This piece fairs the port wing of a survey drone into its pod and receives the wing when it is slid on. Datum: aircraft centre line and wing chord plane; x to port, y aft, z up, mm.

The wing's root face is at x 108: chord from y -176 to 136, 12.5 per cent thick, 2 per cent camber. The curved pod flank lies 15 to 35 inboard of it. Carbon tubes pass through at z 4: 27 diameter at y -55, 14 at y 46. The wing brings an 8 mm pin, 14 long, at y -105, z 3, with a flat at z 0 and a cross M4 thread at x 101. An M4 screw from below draws it onto a 7 x 10 brass spacer. A connector centred at y -2, z 4 has a flange 53 x 12.5 with a seal under it, seated 4.2 deep, a body 40.7 x 10, and 2.9 tapping screws 47 apart.

Twist reaches 21 N m. Rain falls on it. Make 150 a year.

Outside, the stub continues the wing's section; inside, it follows a doubly curved pod; between them lie sockets in two directions. Sintered PA12 makes that in one piece without tools, and paint covers it.

The tubes run on into the pod and carry the twist as a couple of 21 / 0.101 = 208 N, so the stub can be a shell. Its end face is 1 mm thick, and so is its skin at the root face; the hollow runs straight inboard while the section grows, so the nose is 2.7 mm thick at the pod. Solid lands remain round the tubes, the pin and the connector. Tube holes are 0.2 mm over size for glue, and the inner face leaves 0.1 mm to the pod.

The pin enters a slot 9.8 mm long and 8.6 high; its extra length fore and aft lets the main tube alone place the wing. The slot is blind, so rain can't pass the pin into the pod. From below, a 9 mm hole takes the screw head up to z = -10, where a 7.2 mm bore holds the spacer. Behind the connector the stub is open to the pod for its leads.

CAD program (CadQuery, mm):

```python
"""Port root stub."""

import math
import cadquery as cq

NOSE_Y = -600
POD_Z = 245
WING_Z = 283
SLIP = 0.2  # play of a bonded tube or tab in its hole
PRINT_WALL = 1
LEAN = 0.035  # draft of the pod and boom shells at their parting
EDGE = 1.4  # thickness of every trailing edge
CUTTER_R = 2  # corner radius of a window unless another is given
INCIDENCE = 3  # the pod flies level at 85 km/h
WING_NOSES = ((108, -176), (432, -145), (885, -72), (1180, 7))  # x and y along the leading edge
WING_TE, WING_THICK, CAMBER = 136, 0.125, 0.02
ROOT_X, TIP_X = WING_NOSES[0][0], WING_NOSES[-1][0]
MAIN_AT = (-55, 4)
REAR_AT = (46, 4)
MAIN_SLEEVE = (27, 25.1)
REAR_JOINER = (14, 12)
JOINER_FLOAT = 1.2
RIB_END = WING_TE - 15
LOCK_AT = (-105, 3)
LOCK_D = 8
LOCK_OUT = 14
LOCK_FLAT = 3
LOCK_SCREW_AT, LOCK_SPACER, LOCK_SPACER_LENGTH = 7, (7, 5), 10
LOCK_SEAT = LOCK_AT[1] - LOCK_FLAT - LOCK_SPACER_LENGTH
PLUG_Y = -2
PLUG_Z = 4
PLUG_FLANGE, PLUG_BODY, PLUG_PITCH, PLUG_SEAT, PLUG_BACK, PLUG_LAND = (53, 12.5), (40.7, 10), 47, 4.2, 11, 12
POD = ((NOSE_Y, 0, 0, 0, 2), (-590, 18, 14, 17, 2), (-555, 44, 32, 41, 2.1), (-485, 69, 50, 68, 2.4), (-380, 88, 67, 92, 2.7),
       (-260, 95, 79, 104, 3), (-120, 95, 84, 105, 3.2), (40, 94, 82, 105, 3.2), (145, 89, 74, 101, 3), (235, 68, 56, 77, 2.6),
       (300, 49, 41, 49, 2.2), (350, 30, 29, 30, 2))
PILOT = {2.2: 1.7, 2.9: 2.3}
FAR = 2000


def faired(rows, s):
    """The row at station s, on curves that pass through the given rows and never overshoot them."""
    steps = [b[0] - a[0] for a, b in zip(rows, rows[1:])]
    rates = [[(v - u) / h for u, v in zip(a, b)] for a, b, h in zip(rows, rows[1:], steps)]
    slopes = [rates[0], *([2 * p * q / (p + q) if p * q > 0 else 0 for p, q in zip(a, b)] for a, b in zip(rates, rates[1:])), rates[-1]]
    k = min(max(sum(r[0] <= s for r in rows) - 1, 0), len(steps) - 1)
    t, h = (s - rows[k][0]) / steps[k], steps[k]
    return [(1 + 2 * t) * (1 - t) ** 2 * a + t * (1 - t) ** 2 * h * p + t * t * (3 - 2 * t) * b + t * t * (t - 1) * h * q
            for a, b, p, q in zip(rows[k], rows[k + 1], slopes[k], slopes[k + 1])]


def spline(points, ways=None):
    """A curve through points at even steps, so that the sections of a loft match point for point."""
    return cq.Edge.makeSpline(points, tangents=ways, parameters=[float(k) for k in range(len(points))], scale=False)


def box(x0, x1, y0, y1, z0, z1):
    return cq.Workplane("XY", origin=(x0, y0, z0)).box(x1 - x0, y1 - y0, z1 - z0, centered=False)


def oval_point(row, turn):
    """Across and up on the section (y, half width, height, depth, fullness), turn degrees round from its right edge."""
    _, half, high, deep, full = row
    c, s = math.cos(math.radians(turn)), math.sin(math.radians(turn))
    r = (abs(c) ** full + abs(s) ** full) ** (-1 / full)
    return half * r * c * (1 - LEAN * r * abs(s)), (high if s > 0 else deep) * r * s


def hull_row(rows, y):
    """Section of a pod or boom at y. The rows are faired over the root of the distance from the tip, which rounds the nose."""
    tip = rows[0][0]
    return [y, *faired([(math.sqrt(r[0] - tip), *r[1:]) for r in rows], math.sqrt(max(y - tip, 0)))[1:]]


def hull_inset_row(rows, y, inset):
    """The section at y that lies inset inside the hull, its slope allowed for."""
    row, ahead, behind = (hull_row(rows, y + d) for d in (0, -0.01, 0.01))
    return [y, *(row[i] - inset * math.hypot(1, (behind[i] - ahead[i]) / 0.02) for i in (1, 2, 3)), row[4]]


def hull_wire(row):
    halves = []
    for start in (0, 180):
        points = [cq.Vector(x, row[0], z) for x, z in (oval_point(row, start + 15 * k) for k in range(13))]
        lean, rise = LEAN * points[0].x * math.radians(15), points[6].z * math.radians(15)
        halves.append(spline(points, [cq.Vector(-lean, 0, rise), cq.Vector(-lean, 0, -rise)]))
    return cq.Wire.assembleEdges(halves)


def hull(rows, inset=0.0, count=52):
    """A pod or boom along Y, parted at z = 0; with inset, the room inside it."""
    first, last = rows[0][0] + 0.4 + 1.3 * max(inset, 0), rows[-1][0] - max(inset, 0)
    stations = [first + (last - first) * math.sin(k / count * math.pi / 2) ** 2 for k in range(count + 1)]
    return cq.Workplane(obj=cq.Solid.makeLoft([hull_wire(hull_inset_row(rows, y, inset)) for y in stations]))


def foil_point(chord, thick, camber, s):
    """NACA four-figure section: distance from the nose, and height. s runs from -1 (tail, below) through 0 (nose) to 1."""
    u, r = s * s, abs(s)
    half = 5 * thick * chord * (0.2969 * r - 0.126 * u - 0.3516 * u ** 2 + 0.2843 * u ** 3 - 0.1036 * u ** 4) + EDGE / 2 * u
    return chord * u, 4 * camber * chord * u * (1 - u) + math.copysign(half, s)


def foil_wire(x, foil, inset=0.0):
    """The section (nose, chord, thickness, camber) at x, inset square to its outline."""
    nose, *form = foil

    def at(s):
        (y, z), (ya, za), (yb, zb) = (foil_point(*form, s + d) for d in (0, -1e-5, 1e-5))
        run = math.hypot(yb - ya, zb - za)
        return cq.Vector(x, nose + y + inset * (zb - za) / run, z - inset * (yb - ya) / run)
    end = 1.0
    while foil_point(*form, end)[1] - foil_point(*form, -end)[1] < 2 * inset + 0.3:
        end -= 0.0001
    points = [at(end * k / 14) for k in range(14, -15, -1)]
    return cq.Wire.assembleEdges([spline(points), cq.Edge.makeLine(points[-1], points[0])])


def wing_foil(x):
    """The wing's section at x; the leading edge is the cubic through its four points."""
    nose = sum(y * math.prod((x - b) / (a - b) for b, _ in WING_NOSES if b != a) for a, y in WING_NOSES)
    return nose, WING_TE - nose, WING_THICK, CAMBER


def wing_body():
    """The port wing, from inside the pod to past the seam of the tip."""
    first, last = ROOT_X - 48, TIP_X + 16
    stations = [first + (last - first) * k / 8 for k in range(9)]
    return cq.Workplane(obj=cq.Solid.makeLoft([foil_wire(x, wing_foil(x)) for x in stations]))


PLUG_RECESS = (PLUG_FLANGE[0] + 2, PLUG_FLANGE[1] + 2)


def plug_pocket():
    """Room of the pod's connector half, from the mating plane inwards, with the pilot holes of its screws."""
    mating = cq.Workplane("YZ", origin=(ROOT_X, PLUG_Y, PLUG_Z))
    recess = (
        cq.Workplane("YZ", origin=(ROOT_X + 2, PLUG_Y, PLUG_Z))
        .rect(*PLUG_RECESS)
        .extrude(-(PLUG_SEAT + 2))
        .edges("|X")
        .fillet(1)
    )
    body = mating.rect(PLUG_BODY[0] + 0.6, PLUG_BODY[1] + 0.6).extrude(-(PLUG_BACK + 2)).edges("|X").fillet(1)
    pilots = (
        mating.pushPoints([(-PLUG_PITCH / 2, 0), (PLUG_PITCH / 2, 0)])
        .circle(PILOT[2.9] / 2)
        .extrude(-(PLUG_BACK + 2))
    )
    return recess.union(body).union(pilots)


def root_bosses(main, rear):
    """Solid land round the spars, the lock pin and the connector."""
    start = ROOT_X - PRINT_WALL
    land = (
        cq.Workplane("YZ", origin=(start, PLUG_Y, PLUG_Z))
        .rect(PLUG_RECESS[0] + 3, PLUG_RECESS[1] + 3)
        .extrude(-ROOT_X)
        .edges("|X")
        .fillet(2)
    )
    for at, d in ((MAIN_AT, main), (REAR_AT, rear), (LOCK_AT, LOCK_D)):
        centre = cq.Workplane("YZ", origin=(start, *at))
        land = land.union(centre.circle(d / 2 + 2).extrude(-ROOT_X)).union(centre.rect(6, 60).extrude(-ROOT_X))
    return land


def make_port_root_stub():
    """Fairs the wing into the pod, and holds the joiners, the wing lock and the pod's connector."""
    screw = (ROOT_X - LOCK_SCREW_AT, LOCK_AT[0])
    stub = wing_body().intersect(box(0, ROOT_X, -FAR, FAR, -50, 50))

    inner = ROOT_X - PRINT_WALL
    outline = foil_wire(inner, wing_foil(ROOT_X), PRINT_WALL)
    lock_land = box(-PRINT_WALL, inner, LOCK_AT[0] - 7.5, LOCK_AT[0] + 7.5, -50, LOCK_AT[1] + 7).edges("|X").fillet(CUTTER_R)
    hollow = (
        cq.Workplane(obj=cq.Solid.extrudeLinear(outline, [], cq.Vector(-ROOT_X, 0, 0)))
        .cut(box(-PRINT_WALL, inner, RIB_END, FAR, -50, 50))
        .cut(root_bosses(MAIN_SLEEVE[0], REAR_JOINER[0]))
        .cut(lock_land)
        .union(box(0, ROOT_X - PLUG_LAND, PLUG_Y - PLUG_RECESS[0] / 2 - 3, PLUG_Y + PLUG_RECESS[0] / 2 + 3, PLUG_Z - 10, PLUG_Z + 10))
    )
    stub = stub.cut(hollow)

    pod = hull(POD, -0.1).translate((0, 0, POD_Z - WING_Z)).rotate((0, 0, 0), (1, 0, 0), INCIDENCE)
    stub = stub.cut(pod)

    for at, d in ((MAIN_AT, MAIN_SLEEVE[0]), (REAR_AT, REAR_JOINER[0])):
        stub = stub.cut(cq.Workplane("YZ", origin=(0, *at)).circle((d + SLIP) / 2).extrude(FAR))

    # blind, so that no rain gets past the pin
    stub = stub.cut(
        cq.Workplane("YZ", origin=(ROOT_X - LOCK_OUT - 1, *LOCK_AT))
        .slot2D(LOCK_D + 3 * SLIP + JOINER_FLOAT, LOCK_D + 3 * SLIP)
        .extrude(FAR)
    )
    stub = stub.cut(plug_pocket())
    for d, top in ((9, LOCK_SEAT), (LOCK_SPACER[0] + SLIP, LOCK_AT[1])):
        stub = stub.cut(cq.Workplane("XY", origin=(*screw, -50)).circle(d / 2).extrude(top + 50))
    return stub


result = make_port_root_stub()
```
